A robot's battery, 200 × 120 × 115 mm and 3.4 kg, is held by bent sheet metal whose bends vary by some tenths of a millimetre. So does the battery. We want one small part that takes up the difference in all six places, so that nothing rattles.

The nominal gap is 2 mm everywhere. The places are:

- two side by side under the top of a strap, 50 mm wide and 204 mm long inside;
- one on each upright side of that strap, 117 mm high;
- one on each of two lips, 160 mm long, with 22 mm of flat height above the bend.

The part must stay on the metal while the battery is lifted out. A 3 g knock presses about 100 N on one of them. Dry, up to 50 °C. We need 1,200 a year.

One size has to suit three kinds of place. The lips limit the width: 22 mm of flat takes a strip 20 mm wide. The strap's top limits the length: two strips in 204 mm may be just over 100 mm each, and 90 mm leaves room between them. Upright on the strap's sides, 90 mm also fits.

I use 3 mm self-adhesive foam, squeezed to 2 mm in the nominal gap. It still presses when the gap is some tenths wider, and has travel left when it is narrower. In the 3 g knock 100 N on 90 × 20 mm is 56 kPa, so the foam gives further, but the battery can't move more than the 2 mm before the metal stops it.

Corners of R3 peel less than square ones. For 1,200 a year a steel-rule die is cheap and cuts many strips at a stroke.

The model, in FreeCAD:

```python
"""Battery pad. Six of these, on the strap and the tray's lips, take up the tolerances of the pack and the bends."""

import FreeCAD as App
import Part
from FreeCAD import Vector

foam_t = 3
battery_pad = (90, 20)


def pad(w, l, r, z0, z1):
    """Rectangle with corner radius r, extruded from z0 to z1."""
    box = Part.makeBox(w, l, z1 - z0, Vector(-w / 2, -l / 2, z0))
    corners = [e for e in box.Edges if abs(e.BoundBox.ZLength - (z1 - z0)) < 1e-4]
    return box.makeFillet(r, corners)


foam = pad(*battery_pad, 3, 0, foam_t)

result = foam
Part.show(result)
```
